The surface lamp of our projector needs a plate that names it and gives its rating, in about five lines that can be read from a standing position.

It goes on the side wall of the lamp's painted aluminium housing. The wall is flat for 144 mm across, and free from 45 to 155 mm above its lower edge; a switch and an earth screw lie below that. The wall must not be drilled here, as air is ducted behind it. It may reach 70 °C, and the plate gets wiped with oily rags. There is one on each of the 150 machines a year.

Oily rags rule out a paper label. A polyester film would stand them and the heat, but its print wears with wiping. I take 5052 aluminium, laser cut and painted black, which suits a short run without a press tool.

As the wall can't be drilled, the plate has no holes and is bonded over its whole back. It then needs no stiffness of its own, and 0.5 mm is enough; at about 6 g it hardly loads the bond.

At 86 x 48 it fits the flat area with room to spare. Five lines at 8 mm spacing take 40 of the 48 mm height. Paint alone would leave the plate blank, with neither name nor rating, so the lines are laser marked after painting, in capitals 5 mm high, through the paint to the bare metal, so that the rags can't wipe them off. They read SURFACE LAMP, 115 V AC, 510 W, BULB 500 W GY9.5 and FAN 10 W; the longest takes about 65 of the 86 mm. The marking removes only paint, so the program draws the plain metal and gives the lines in a comment. The corners have a 2 mm radius, so that a rag doesn't catch and lift them.

The part in CadQuery (millimetres):

```python
"""Nameplate."""

import cadquery as cq

size = (86, 48)
thickness = 0.5
corner = 2

# Marked on the front after painting, through the paint to the bare metal,
# in capitals 5 high at 8 spacing:
#   SURFACE LAMP
#   115 V AC
#   510 W
#   BULB 500 W GY9.5
#   FAN 10 W

# A rounded rectangle on z = 0
result = (
    cq.Workplane("XY")
    .rect(*size)
    .extrude(thickness)
    .edges("|Z")
    .fillet(corner)
)
```
